In a hand gear puller, each jaw hangs from the central yoke by a pair of flat links, one on each side. This brief covers the link.

- It joins two parallel 10 mm bolts, 100 mm apart, and turns on both
- The bolt's plain shank runs right through the link under its head, but only 2 mm into the link under the nut, from the inner face
- Its inner face lies on a flat yoke lug at one end and on a jaw boss at the other, both 15 mm thick
- The lug's flat ends 16 mm from the bolt axis, on the side toward the hub
- A 20 mm disc spring, or a 16 mm nut or bolt head, bears on the outer face
- Tension per link: 2.4 kN in use, 7.7 kN in an overload
- Friction on the faces holds the arm's position, so they must be flat
- Oily, sometimes damp workshops
- 60,000 a year

This is a plain tension link needed in large numbers, so I stamp it from 5 mm C45 strip, with both holes and the outline cut in one stroke. It is then tumbled and chrome plated.

The link is 29 mm wide with fully round ends. Their 14.5 mm radius stops short of the end of the lug's flat, at 16 mm, and gives the disc spring a full seat.

At a hole the section is 18.7 × 5 mm, so the overload makes 82 MPa. Under its head the bolt presses the hole's wall with 7.7 kN / 50 mm², about 154 MPa. Under the nut its plain shank has only 2 mm of wall, and 7.7 kN / 20 mm² is 385 MPa. Untreated C45 yields at about 340 MPa, but the wall of a hole with this much metal round it bears about 1.5 times that, 510 MPa, so it carries both. The pull under the nut is also 1.5 mm off the link's middle, which adds 148 MPa of bending at the hole: 230 MPa in all, still below yield.

The holes are 10.3 mm, 0.3 mm over the bolts, so the link turns freely. They are two thicknesses across, with over 9 mm of metal to the edge, which suits piercing. The outer edges are rounded by 0.4 mm for the hand.

The part in FreeCAD (millimetres):

```python
"""Strap."""

import FreeCAD as App
import Part
from FreeCAD import Vector

PIVOT_D = 10.3
STRAP_PITCH, STRAP_W, STRAP_T, STRAP_EDGE_R = 100, 29, 5, 0.4

x = STRAP_PITCH / 2
r = STRAP_W / 2
z = -STRAP_T / 2

outline = Part.Wire([
    Part.LineSegment(Vector(-x, -r, z), Vector(x, -r, z)).toShape(),
    Part.Arc(Vector(x, -r, z), Vector(x + r, 0, z), Vector(x, r, z)).toShape(),
    Part.LineSegment(Vector(x, r, z), Vector(-x, r, z)).toShape(),
    Part.Arc(Vector(-x, r, z), Vector(-x - r, 0, z), Vector(-x, -r, z)).toShape(),
])
strap = Part.Face(outline).extrude(Vector(0, 0, STRAP_T))

rim_edges = [
    e for e in strap.Edges
    if abs(e.Vertexes[0].Z - e.Vertexes[-1].Z) < 1e-6
]
strap = strap.makeFillet(STRAP_EDGE_R, rim_edges)

for px in (-x, x):
    strap = strap.cut(Part.makeCylinder(PIVOT_D / 2, STRAP_T + 2, Vector(px, 0, z - 1)))

result = strap
Part.show(result)
```
